Please design the piece that links a press cylinder's hollow rod to the customer's tool. Zero is the rod's front face; positive points to the tool.

The rod has an M45 x 1.5 thread, 24 mm deep, and a flat end face from 45 to 48.9 mm across. Behind it, the tip of a turning screw can come within 29.5 mm of that face. The tool needs a thread M36 x 2, 45 mm long including its run-out.

The joint to the rod is tightened to 330 N m with a spanner. Later the front block, with a bush of 50 mm bore, is passed over this piece and onto the rod.

It pushes 34.3 kN with no side force, in dust and oil mist. Reach to the tool thread's tip: 80 mm at most. Number needed: 400 a year.

The thrust should cross a face and not a thread, so a collar seats on the rod's end: 34.3 kN / 289 mm² = 119 MPa. The collar is 49 mm across, which lets the 50 mm bush pass over it.

Two flats, 46 mm apart and 19 mm long, take the spanner. On so small a collar they are narrow, about 17 mm, and 330 N m loads their edges hard. This and the threads call for 42CrMo4. The flats end in a 2 mm radius, leaving 4 mm of full collar at the seat.

The plug is 20 mm long and stays 9.5 mm clear of the screw's tip. Relief grooves 3 mm wide let both threads run out. At the stud's groove, 33 mm across, the thrust makes 40 MPa.

The piece is turned in two chuckings, the flats are milled, and nickel plating guards it outside the seals. It reaches 68 mm.

The model, in CadQuery:

```python
"""Rod end."""

import cadquery as cq

EDGE = 0.5
LEAD_IN = 1  # chamfer where one piece enters another
RELIEF_W, RELIEF_DEPTH = 3, 1.1  # run-out groove of a fine thread
PLUG_IN_M = 45
PLUG_IN_L = 20
COLLAR_D = 49
COLLAR_L = 23
FLATS = 46
FLATS_L = 19
FLATS_R = 2
STUD_M = 36
STUD_L = 45
STUD_RELIEF_D, STUD_RELIEF_W, STUD_CHAMFER = 33, 3, 1.5

# collar
rod_end = cq.Workplane("XY").circle(COLLAR_D / 2).extrude(COLLAR_L).faces(">Z").edges().chamfer(EDGE)

# stud, above its relief
rod_end = (
    rod_end.faces(">Z").workplane()
    .circle(STUD_RELIEF_D / 2).extrude(STUD_RELIEF_W)
    .faces(">Z").workplane()
    .circle(STUD_M / 2).extrude(STUD_L - STUD_RELIEF_W)
    .faces(">Z").edges().chamfer(STUD_CHAMFER)
)

# plug-in end, below its relief
rod_end = (
    rod_end.faces("<Z").workplane()
    .circle(PLUG_IN_M / 2 - RELIEF_DEPTH).extrude(RELIEF_W)
    .faces("<Z").workplane()
    .circle(PLUG_IN_M / 2).extrude(PLUG_IN_L - RELIEF_W)
    .faces("<Z").edges().chamfer(LEAD_IN)
)

# spanner flats, with a round run-out
flats = (
    cq.Workplane("YZ")
    .pushPoints([(side * (FLATS + FLATS_L) / 2, COLLAR_L) for side in (1, -1)])
    .rect(FLATS_L, 2 * FLATS_L)
    .extrude(COLLAR_D / 2, both=True)
    .edges("|X").fillet(FLATS_R)
)

result = rod_end.cut(flats)
```
